- Carries the tyre of a warehouse robot's drive wheel on its reduction hub.
- Hub: a spigot 124 mm across and 50 long, standing on a flange 164 across with eight M8 threads on a 146 circle.
- Tyre: polyurethane on a steel band 50 wide, with a bore of 169.8 mm for pressing on.
- The rim's inner end sits on the hub's flange, flush with the tyre's inner face.
- A fixed guard stands 4 mm beyond the tyre's outer face.
- Load: 4 kN radial, 100 N m peak torque, reversing.
- Worn tyres are pressed off and replaced.
- Dust, occasional wet floors; 4,000 a year.

Hub and tyre leave a ring 23 mm thick between a 124 bore and a 170 outside. It is turned from S355 tube, which wastes far less steel than solid bar, then drilled and blackened.

The ring is 50 wide, so the tyre's band is backed over its full width. The outside gives the band 0.2 mm of interference. Chamfers of 1 mm at the inner end lead the band on and the spigot in.

Eight M8 screws run through the ring into the hub. At their 73 mm radius, 100 N m is only 170 N a screw, which friction under the clamped faces carries.

The guard is 4 mm away, so no head may stand proud. Each sits in a counterbore 14 across and 12 deep, 4 mm below the face. The counterbores leave 4 mm of wall to the bore and 5 mm to the outside.

The part in build123d (millimetres):

```python
"""Rim."""

from math import cos, radians, sin
from build123d import *

def polar(r, angle, centre=(0, 0)):
    return centre[0] + r * cos(radians(angle)), centre[1] + r * sin(radians(angle))


def ring(r, count, start=0, centre=(0, 0)):
    return [polar(r, start + 360 * k / count, centre) for k in range(count)]


CLEAR = {3: 3.4, 4: 4.5, 5: 5.5, 6: 6.6, 8: 9, 10: 11}
WHEEL_W = 50
RIM_D = 170
RIM_BORE = 124
RIM_SINK = 12
RIM_BOLTS = ring(73, 8, 22.5)


def outline(points, plane=Plane.XY):
    """A sketch through (u, v) or (u, v, corner radius)."""
    flat = [p[:2] for p in points]
    clockwise = sum((b[0] - a[0]) * (b[1] + a[1]) for a, b in zip(flat, flat[1:] + flat[:1])) > 0
    with BuildSketch(plane) as sketch:
        Polygon(*(flat[::-1] if clockwise else flat), align=None)
        for u, v, r in (p for p in points if len(p) == 3):
            fillet(sketch.vertices().sort_by_distance((u, v, 0))[0], r)
    return sketch.sketch


def turned(points, mode=Mode.ADD):
    revolve(outline(points, Plane.XZ), Axis.Z, mode=mode)


def rounds(spots, d, start, end, plane=Plane.XY, mode=Mode.ADD, taper=0):
    with BuildSketch(plane.offset(start)) as sketch:
        with Locations(*spots):
            Circle(d / 2)
    extrude(sketch.sketch, end - start, taper=taper, mode=mode)


def holes(spots, d, start, end, plane=Plane.XY):
    rounds(spots, d, start, end, plane, Mode.SUBTRACT)


with BuildPart() as rim:
    turned([(RIM_BORE / 2 + 1, 0), (RIM_D / 2 - 1, 0), (RIM_D / 2, 1), (RIM_D / 2, WHEEL_W), (RIM_BORE / 2, WHEEL_W), (RIM_BORE / 2, 1)])
    holes(RIM_BOLTS, CLEAR[8], 0, WHEEL_W)
    holes(RIM_BOLTS, 14, WHEEL_W - RIM_SINK, WHEEL_W)

result = rim.part
```
